On top of a drone's short mast, a satellite receiver 50 mm across and up to 100 g is to be taped down level. The mast is a round tube, 16 mm outside and 13 mm in the bore, with its upper end as datum; the receiver's lead comes up inside it and ends in a rubber-booted plug, 8.4 mm across and 10 mm long, which should wait at the top until the receiver is fitted. The platform sees weather, rotor shake at 50 Hz and the odd knock, and 150 are wanted each year.

Everything here is round about one axis, so I turn the platform from 6061-T6 bar and need no tooling.

The top is a flat disc of 50 mm, as large as the receiver, so that the tape gets nearly its whole area. It is 2 mm thick. Below it a cone widens from the mast's 16 mm to 22 mm over a height of 3 mm, which takes the bending from a knock into the mast without a sharp corner at the tube.

An 8 mm long spigot enters the mast. At 12.8 mm it leaves 0.1 mm all round for adhesive, and a 0.5 mm chamfer helps it in. The cone's lower face stops on the tube's end, which keeps the disc square.

An 8 mm hole runs through the middle. The plug's 8.4 mm boot is squeezed in it by 0.4 mm, so the plug stays where it is put and closes the mast against rain.

The model, in FreeCAD:

```python
"""Mast disc."""

import FreeCAD as App
import Part
from FreeCAD import Vector

BOND = 0.2
LEAD_IN = 0.5
MAST_D = 16
MAST_BORE = 13
DISC_D, DISC_T, DISC_HUB, DISC_SPIGOT, DISC_HOLE = 50, 2, 3, 8, 8

spigot = (MAST_BORE - BOND) / 2
points = [
    (DISC_HOLE / 2, -DISC_SPIGOT),
    (spigot - LEAD_IN, -DISC_SPIGOT),
    (spigot, LEAD_IN - DISC_SPIGOT),
    (spigot, 0),
    (MAST_D / 2, 0),
    (MAST_D / 2 + DISC_HUB, DISC_HUB),
    (DISC_D / 2, DISC_HUB),
    (DISC_D / 2, DISC_HUB + DISC_T),
    (DISC_HOLE / 2, DISC_HUB + DISC_T),
]
profile = Part.makePolygon([Vector(x, 0, z) for x, z in points + points[:1]])
disc = Part.Face(profile).revolve(Vector(0, 0, 0), Vector(0, 0, 1), 360)

result = disc
Part.show(result)
```
